The floor of a magnet scanner; x from mid-width, y from the machine's front face, z from the floor's underside.

- Two linear modules, 94 mm wide, lie at x ±153 from y 170 to the rear, undersides at z 18. Their clamps need M5 threads 53 mm either side of each centreline, at y 345, 485 and 625. Two 5 mm dowels at y 285 and 565 locate the right one.
- Side walls stand at x ±240 on z 20, with M6 threads at y 90 to 650, every 140, and 6 mm dowels at y 160 and 580.
- Front plate at y 20: M6 at x 0, ±100, ±200, dowels at ±150. Rear plate at y 685: M6 at x ±60, ±220. All at z 10.
- M10 foot studs: x ±222, y 38 and 612.
- A junction box hangs on the left edge, x -255: M4 threads at y 130, 260, 470 and 620, z 10.
- Load: 105 kg, magnet included.
- Keep it light.
- 25 a year.

The modules need a flat, common seat, so I mill the floor from 20 mm 6061 plate and sink two seats 2 mm deep in one setting. They are 96 mm wide, which leaves 1 mm each side to set the modules straight.

Weight comes out from below. Pockets leave a 6 mm web, and a 180 x 245 mm window goes right through between the modules. The pockets under the modules are only 64 mm wide, so 15 mm of each module's edge stands on full depth. They stop for 20 mm lands at y 275 to 295 and 555 to 575, which hold the two dowels. Corner radii of 12 mm suit a stout cutter.

The front pocket starts 22 mm behind the front edge and leaves metal for the M6 threads. Screws into the side walls enter from below, with their heads seated 7 mm deep.

The part in CadQuery (millimetres):

```python
"""Base plate."""

import cadquery as cq

PITCH = {1.6: 0.35, 2.5: 0.45, 3: 0.5, 4: 0.7, 5: 0.8, 6: 1, 10: 1.5}
CORE = {1.6: 1.25, 2.5: 2.05, 3: 2.5, 4: 3.3, 5: 4.2, 6: 5, 10: 8.5}
CLEAR = {1.6: 1.8, 2.5: 2.9, 3: 3.4, 4: 4.5, 5: 5.5, 6: 6.6}
COUNTERBORE = {2.5: 5, 3: 6, 4: 8, 5: 10, 6: 11}
PRESS = 0.01
FRAME_W = 510
FRAME_D = 695
BASE_T = 20
FRONT_T = 20
SIDE_T = 20
REAR_T = 10
SIDE_X = 240
REAR_Y = FRAME_D - REAR_T
WAIST_Y, WAIST_R = (310, 415), 6
Y_AXIS_X, Y_AXIS_Y = 153, 425
SEAT_DEPTH, SEAT_FRONT = 2, 162  # milled seats of the Y modules
POCKET_R, WEB_T = 12, 6  # pockets that lighten the plate
BASE_POCKETS = [(0, 400, 42, 156), (0, 180, 165, 410)]  # x, width, front, rear
BASE_WINDOW = (180, 420, 665)  # width, front, rear
MODULE_POCKET_W, MODULE_POCKETS = 64, [(175, 275), (295, 415), (435, 555), (575, 665)]  # the modules' walls stand on solid plate
TOE_SCREW = 6
TOE_STATIONS = (-80, 60, 200)
FRAME_BORE, FRAME_THREAD, FRAME_DOWEL, FRAME_DOWEL_L = 7, 14, 6, 30
FEET = [(s * 222, y, 0) for s in (-1, 1) for y in (38, 612)]
FRONT_BASE_SCREWS = [(100 * k, FRONT_T, BASE_T / 2) for k in range(-2, 3)]
FRONT_BASE_DOWELS = [(s * 150, FRONT_T, BASE_T / 2) for s in (-1, 1)]
SIDE_BASE_SCREWS, SIDE_BASE_DOWELS = range(90, 651, 140), (160, 580)
REAR_BASE_SCREWS = [(x, REAR_Y, BASE_T / 2) for x in (-220, -60, 60, 220)]
MOD_W = 94
MOUNT_DOWELS = (-140, 140)
BOX_Y = 85
BOX_SCREWS = [(-FRAME_W / 2, BOX_Y + y, BASE_T / 2) for y in (45, 175, 385, 535)]
LEFT = (-1, 0, 0)
REAR = (0, 1, 0)
FRONT = (0, -1, 0)
UP = (0, 0, 1)
DOWN = (0, 0, -1)


def panel(x, width, ys, height, radius, z=0):
    """A block with round upright edges, centred on x."""
    return (
        cq.Workplane("XY")
        .box(width, ys[1] - ys[0], height, centered=(True, True, False))
        .edges("|Z")
        .fillet(radius)
        .translate((x, sum(ys) / 2, z))
    )


def drilled(body, points, way, d, depth):
    """Holes in the face that looks along way."""
    holes = [cq.Solid.makeCylinder(d / 2, depth, cq.Vector(p), -cq.Vector(way)) for p in points]
    return body.cut(cq.Workplane("XY").newObject(holes))


def pressed(body, points, way, d, depth):
    """Holes that grip their dowels."""
    return drilled(body, points, way, d - PRESS, depth)


def pinned(body, points, way, passed):
    """Holes for the frame's dowels, which have passed through a plate so thick."""
    return pressed(body, points, way, FRAME_DOWEL, FRAME_DOWEL_L - passed + 1)


def tapped(body, points, way, d, depth):
    """Blind threads; the core hole goes three pitches deeper."""
    body = drilled(body, points, way, d, depth)
    return drilled(body, points, way, CORE[d], depth + 3 * PITCH[d])


def counterbored(body, points, way, d, depth, bore):
    body = drilled(body, points, way, CLEAR[d], depth)
    return drilled(body, points, way, COUNTERBORE[d], bore)


BASE_SCREWS = [(s * SIDE_X, y, 0) for s in (-1, 1) for y in SIDE_BASE_SCREWS]
BASE_DOWELS = [(s * SIDE_X, y, 0) for s in (-1, 1) for y in SIDE_BASE_DOWELS]
SEAT_Z = BASE_T - SEAT_DEPTH
TOES = [(s * Y_AXIS_X + side * MOD_W / 2, Y_AXIS_Y + u, side) for s in (-1, 1) for side in (-1, 1) for u in TOE_STATIONS]
Y_SCREWS = [(x + side * TOE_SCREW, y, BASE_T) for x, y, side in TOES]
Y_DOWELS = [(Y_AXIS_X, Y_AXIS_Y + u, SEAT_Z) for u in MOUNT_DOWELS]  # the passive guide is set parallel to the driven module

plate = (
    cq.Workplane("XY")
    .box(FRAME_W, REAR_Y - FRONT_T, BASE_T, centered=(True, False, False))
    .translate((0, FRONT_T, 0))
)
waist_x = SIDE_X + SIDE_T / 2
for s in (-1, 1):
    plate = plate.cut(panel(s * (waist_x + FRAME_W) / 2, FRAME_W - waist_x, WAIST_Y, BASE_T, WAIST_R))  # round corners
    plate = plate.cut(panel(s * Y_AXIS_X, MOD_W + 2, (SEAT_FRONT, FRAME_D + POCKET_R), SEAT_DEPTH, POCKET_R, SEAT_Z))
    for ys in MODULE_POCKETS:
        plate = plate.cut(panel(s * Y_AXIS_X, MODULE_POCKET_W, ys, SEAT_Z - WEB_T, POCKET_R))
for x, width, *ys in BASE_POCKETS:
    plate = plate.cut(panel(x, width, ys, BASE_T - WEB_T, POCKET_R))
plate = plate.cut(panel(0, BASE_WINDOW[0], BASE_WINDOW[1:], BASE_T, POCKET_R))

plate = tapped(plate, Y_SCREWS, UP, 5, 13)
plate = pressed(plate, Y_DOWELS, UP, 5, 6)
plate = drilled(plate, FEET, DOWN, 10, BASE_T)
plate = counterbored(plate, BASE_SCREWS, DOWN, 6, BASE_T, FRAME_BORE)
plate = pressed(plate, BASE_DOWELS, DOWN, FRAME_DOWEL, BASE_T)
plate = tapped(plate, FRONT_BASE_SCREWS, FRONT, 6, FRAME_THREAD)
plate = pinned(plate, FRONT_BASE_DOWELS, FRONT, FRONT_T)
plate = tapped(plate, REAR_BASE_SCREWS, REAR, 6, FRAME_THREAD)
plate = tapped(plate, BOX_SCREWS, LEFT, 4, 10)

result = plate
```
